One bracket holds a drone rotor's motor and shaft bearings, so that the drive can be run on the bench and swapped whole. We need 800,000 a year.

Datum: rotor axis, heights above the floor, x outward.

- Motor: 7.0 x 20 mm, axis at x = -9.0, front face down at 10.1. It goes in from above and runs warm.
- Two flanged bushes, 3.0 mm body, 4 x 0.5 mm flange, 2.5 mm long overall; outer faces at 11.5 and 32.8.
- Gear: 15.2 mm across, at 8.0 to 9.7.
- Pod: 4.6 mm roof hole on the axis, top at 28. Boss faces at 22.2, at (-7.2, ±5.75), with 1.05 mm pilots. Rib tips at ±40°: at 22.2 from 6.7 mm out, and at 19.0 from 8.2 mm out. The upper one at -40° has a 1.1 mm peg, 7.9 mm out.

Loads: 18 N sideways on the shaft at height 43, and 3.2 mN·m from a stalled motor. Air may be damp, up to 40 °C.

The gears need their 9.0 mm centre distance held, so motor sleeve and shaft tower grow from one deck in one moulding. Glass-filled nylon creeps less than plain nylon when warm, which matters for a press fit.

Three ribs in the sleeve grip the motor with 0.08 mm of interference. The thin wall flexes between them, so can tolerance doesn't crack it. Two small stops set the motor's height.

The tower is 4.4 mm across at its top, and the roof hole steadies it. The side load puts 18 x 30.2 / 18.8 = 29 N on the upper bush, 9.4 mm above the deck: about 29 MPa in the tower if the roof takes none of it.

Two ears carry screws from below. They lie outside the gear, so a screwdriver passes it. Two legs end between the pod's ribs, and a hole over the peg sets the angle. Two pins meeting in the tower form its bore.

CAD program (build123d, mm):

```python
"""Drive carrier. Shaft tower and motor sleeve on one deck, so that one moulding holds the gears' centre distance. It stands on two screwed ears and two clamped legs."""

import math
from build123d import *

SEAM = 19  # height at which the shells meet
DRAFT = 1  # of ribs, bosses and plain walls
UP, DOWN = 1, -1
MODULE, PINION_TEETH, GEAR_TEETH = 0.3, 11, 49
MOTOR_X = -MODULE * (PINION_TEETH + GEAR_TEETH) / 2
SMALL_HOLE = 1.6
TIGHT = 0.08
PLAY = 0.1
MOTOR_D = 7
MOTOR_FACE = 10.1
MOTOR_RIBS, MOTOR_RIB_START = 3, 30  # count, and the first one's angle from the tower
GEAR_HUB = (5.9, 11.2)
BUSH_BORE = 1.5
BUSH_L = 2.5
BUSH_T = 0.5
BUSH_SEAT = 2.97  # a tighter seat would crack the glass-filled tower
END_PLAY = 0.3  # what is left when gear and driver are both pressed home on the shaft's ends
TOWER_D = 4.4
TOWER_TOP = 32.3
TOWER_BOTTOM = GEAR_HUB[1] + END_PLAY + BUSH_T
DECK, DECK_T, EAR_D = 21, 1.2, 3.4
EARS = [(-7.2, y * 5.75) for y in (-1, 1)]  # the carrier's screws lie outside the gear, so a drive comes out whole
LEG_ANGLE, LEG_R, LEG_T, LEG_END_D, LEG_PEG = 40, 7.9, 1.2, 2.8, 1.1  # the carrier's two legs are clamped between ribs of both shells
LEGS = [Rot(0, 0, y * LEG_ANGLE) for y in (-1, 1)]
SLEEVE_D = 8.7


def post(d, root, tip, draft=DRAFT):
    """A round post or core pin on the z axis, d across at its tip and wider toward its root."""
    wide = d / 2 + abs(tip - root) * math.tan(math.radians(draft))
    plane = Plane((0, 0, root), x_dir=(1, 0, 0), z_dir=(0, 0, tip - root))
    return Solid.make_cone(wide, d / 2, abs(tip - root), plane) if draft else Solid.make_cylinder(d / 2, abs(tip - root), plane)


def slab(x0, x1, y0, y1, root, tip, draft=DRAFT):
    """A rib, pad or pocket with these sides at its tip, wider toward its root."""
    grow = abs(tip - root) * math.tan(math.radians(draft))
    if not draft:
        return Solid.make_box(x1 - x0, y1 - y0, abs(tip - root), Plane((x0, y0, min(root, tip))))
    rings = [[Vector(v) for v in ((x0 - g, y0 - g, z), (x1 + g, y0 - g, z), (x1 + g, y1 + g, z), (x0 - g, y1 + g, z))] for g, z in ((grow, root), (0, tip))]
    sides = [(rings[0][k - 1], rings[0][k], rings[1][k], rings[1][k - 1]) for k in range(4)]
    return Solid(Shell([Face(Wire.make_polygon(corners)) for corners in (*rings, *sides)]))


def lead_in(d, z, way, size=0.25):
    """The chamfer at the mouth of a bore that runs from z along way."""
    return post(d - 0.1, z, z + way * (size + 0.05), 45)


def at(places, *shapes):
    return [(p if isinstance(p, Location) else Pos(*p)) * s for p in places for s in shapes]


def motor_socket():
    """A drafted bore with three crush ribs. The sleeve flexes between them; its weld line, opposite the tower, lies where it hardly bends."""
    top = DECK + DECK_T
    rib = slab((MOTOR_D - TIGHT) / 2, MOTOR_D, -0.25, 0.25, MOTOR_FACE, top - 0.5, 0)
    return post(MOTOR_D + 0.06, top, MOTOR_FACE, 0.55).cut(*[rib.rotate(Axis.Z, MOTOR_RIB_START + 360 * k / MOTOR_RIBS) for k in range(MOTOR_RIBS)])


top, seat, (ear_x, ear_y) = DECK + DECK_T, BUSH_L - BUSH_T + 0.3, EARS[1]
with BuildPart() as part:
    with BuildSketch(Plane.XY.offset(DECK)):
        Polygon(*[(x, y * side) for side in (1, -1) for x, y in [(0, 1.8), (ear_x + 0.9, ear_y + 1.3), (ear_x - 1.3, ear_y + 0.9), (MOTOR_X - 2, 3.4)][::side]], align=None)
        with Locations(*EARS):
            Circle(EAR_D / 2)
            Circle(SMALL_HOLE / 2, mode=Mode.SUBTRACT)
    extrude(amount=DECK_T)
    add([post(TOWER_D, DECK, end, 0.6) for end in (TOWER_TOP, TOWER_BOTTOM)])
    chamfer(part.faces().sort_by(Axis.Z)[-1].edges(), 0.15)
    add(slab(MOTOR_X + 3, -1.6, -0.4, 0.4, DECK, TOWER_BOTTOM + 1, 0.6))
    with Locations(*LEGS):
        for end in (top, SEAM):
            add([slab(1.6, LEG_R, -LEG_T / 2, LEG_T / 2, DECK, end), Pos(LEG_R, 0) * post(LEG_END_D, DECK, end)])
        add(at([(LEG_R, 0)], post(LEG_PEG + PLAY, top, DECK + 0.1, 0)), mode=Mode.SUBTRACT)
    with Locations((MOTOR_X, 0, 0)):
        add([post(SLEEVE_D - 0.1, DECK, MOTOR_FACE, 0.6), post(SLEEVE_D + 0.1, DECK, top)])
        add([motor_socket(), lead_in(MOTOR_D + 0.2, top, DOWN)], mode=Mode.SUBTRACT)
        add(slab(-6, -2, -2.6, 2.6, MOTOR_FACE - 1, MOTOR_FACE + 3.5), mode=Mode.SUBTRACT)  # clears the pod's wall
        add([slab(-1.2, 1.2, *sorted((s * 2.6, s * 4.05)), MOTOR_FACE - 0.8, MOTOR_FACE, 0) for s in (-1, 1)])  # the motor's stop
    add([post(BUSH_BORE + 0.5, end, DECK, 0.6) for end in (TOWER_TOP, TOWER_BOTTOM)], mode=Mode.SUBTRACT)
    for end, way in ((TOWER_TOP, DOWN), (TOWER_BOTTOM, UP)):
        add([post(BUSH_SEAT, end, end + way * seat, 0), lead_in(BUSH_SEAT, end, way, 0.15)], mode=Mode.SUBTRACT)

result = part.part
```
